Each motor of a quadcopter bolts to a plate at the end of its arm. From the motor axis, with x outward (mm), two arm tabs of 7 x 2.5, 1.8 high, enter from below at (-19, ±6.8), turned 16° so that they converge outward. M3 screws pass into 5 mm standoffs at (14.2, ±14.2) and (-20, 0). The motor has four M3 screws on a circle of 16 or 19 mm, the first at 26° from x on two arms and mirrored on the other two, and needs a 7 mm clearance for its shaft end. It pulls up with 20 N. One part must serve all four arms, 6,000 a year, outdoors.

One plate for both hands means a flat part that works either way up. I rout it from 2 mm phenolic laminate and chamfer the tab slots by 0.3 mm on both faces, since the tabs may enter from either.

Four radial slots, 3.1 mm wide, take screw centres from 8 to 9.5 mm radius, which covers both motor circles. The shaft hole is 7.2 mm, and 2.85 mm of laminate remains between it and each slot.

The tab slots are 6.98 mm long for 7 mm tabs, so the joint is a light press, nominally 0.02 mm tight. With ±0.03 mm on each length it runs from 0.08 mm tight to 0.04 mm loose. The slots' corners are relieved for the cutter. The outline, about 44 x 36 mm, follows the fixings: a 3.6 mm radius round each outer screw, and hollow edges between them where laminate would only add weight at the end of the arm.

CAD program (build123d, mm):

```python
"""Motor plate."""

import math
from build123d import *

PLATE_T = 2
TRUSS_T = 2.5
RELIEF_R = 0.8  # at the corners of tabs and slots
SLOT_PLAY = 0.1  # of a slot over the sheet's thickness
TAB_TIGHT = 0.02  # by which a truss tab is longer than its slot, so that an arm stands by itself and cannot rock
SLOT_LEAD = 0.3  # chamfer on a slot's flanks, where the tab enters
M3_HOLE = 3.1
SPLAY = 16  # of each truss from its arm's centre line; all eight trusses are alike
TIP_TAB = 7
HORN = 14.2  # along and across
HORN_R = 3.6
POD_SCREW = 20  # inboard
TIP_SLOT = (-19, 6.8)
POD_BACK, POD_CORNER = -26.3, (-24.5, 13.2)
POD_WAIST_R, POD_NOSE_R, POD_CORNER_R = 66, 24, 1.5
MOTOR_CIRCLES = (16, 19)  # the two M3 bolt circles of 22xx to 28xx motors
MOTOR_CLOCK = 26
MOTOR_RELIEF_D = 7.2
UPRIGHT, OVER = Rot(0, 0, 0), Rot(180, 0, 0)


def tip_slot(leg):
    """A truss's tip tab in its pod, with x outward along the truss."""
    return Pos(TIP_SLOT[0], leg * TIP_SLOT[1]) * Rot(0, 0, -leg * SPLAY)


HORNS = [(HORN, HORN), (HORN, -HORN)]
POD_POSTS = [*HORNS, (-POD_SCREW, 0)]
TRUSS_SLOT_W = TRUSS_T + SLOT_PLAY
POD_SLOTS = [(tip_slot(leg), TIP_TAB - TAB_TIGHT, TRUSS_SLOT_W) for leg in (1, -1)]


def tab_slot(tab):
    """The slot for a truss tab, relieved sideways at its four corners."""
    length = tab - TAB_TIGHT
    with BuildSketch() as slot:
        Rectangle(length, TRUSS_SLOT_W)
        with GridLocations(length - 2 * RELIEF_R, 0, 2, 1):
            SlotCenterToCenter(TRUSS_SLOT_W, 2 * RELIEF_R, rotation=90)
    return slot.sketch


def lead_ins(slots, upper):
    """The chamfers on the flanks of a plate's slots, in its upper or its lower face."""
    face = Pos(0, 0, PLATE_T) * OVER if upper else UPRIGHT
    with BuildPart() as chamfers:
        for place, length, width in slots:
            with BuildSketch(Plane(place * face)):
                SlotOverall(length - SLOT_PLAY, width + 2 * SLOT_LEAD)
            extrude(amount=2 * SLOT_LEAD, taper=45)
    return chamfers.part


def pod_outline(grow=0):
    """The pod's horned outline, grown all round but at the back: hollow flanks and nose that run into the horns."""
    horn, corner = Vector(HORN, HORN), Vector(POD_CORNER)
    nose = Vector(HORN + math.sqrt((POD_NOSE_R + HORN_R) ** 2 - HORN**2), 0)
    reach, chord = POD_WAIST_R + HORN_R, (horn - corner).length
    along = (POD_WAIST_R**2 - reach**2 + chord**2) / (2 * chord)
    way = (horn - corner).normalized()
    waist = corner + way * along + way.rotate(Axis.Z, 90) * math.sqrt(POD_WAIST_R**2 - along**2)
    start = corner + (waist - corner).normalized() * grow
    flank_end, nose_end = (horn + (centre - horn).normalized() * (HORN_R + grow) for centre in (waist, nose))
    with BuildSketch() as face:
        with BuildLine() as line:
            RadiusArc(start, flank_end, grow - POD_WAIST_R)
            RadiusArc(flank_end, nose_end, HORN_R + grow)
            mirror(line.line, Plane.XZ)
            ThreePointArc(nose_end, (nose.X - POD_NOSE_R + grow, 0), (nose_end.X, -nose_end.Y))
            ThreePointArc(start, (POD_BACK, 0), (start.X, -start.Y))
        make_face()
        fillet(face.vertices().group_by(Axis.X)[0], POD_CORNER_R)
    return face.sketch


def pod_plate():
    """The plate's outline with its tab slots and standoff holes, still without the motor's openings."""
    with BuildSketch() as face:
        add(pod_outline())
        with Locations(tip_slot(1), tip_slot(-1)):
            add(tab_slot(TIP_TAB), mode=Mode.SUBTRACT)
        with Locations(*POD_POSTS):
            Circle(M3_HOLE / 2, mode=Mode.SUBTRACT)
    return face.sketch


small, large = MOTOR_CIRCLES
with BuildPart() as plate:
    extrude(pod_plate(), PLATE_T, dir=(0, 0, 1))
    Hole(MOTOR_RELIEF_D / 2)
    with BuildSketch(), PolarLocations((small + large) / 4, 4, MOTOR_CLOCK):
        SlotCenterToCenter((large - small) / 2, M3_HOLE)
    extrude(amount=PLATE_T, mode=Mode.SUBTRACT)
    add([lead_ins(POD_SLOTS, upper) for upper in (True, False)], mode=Mode.SUBTRACT)

result = plate.part
```
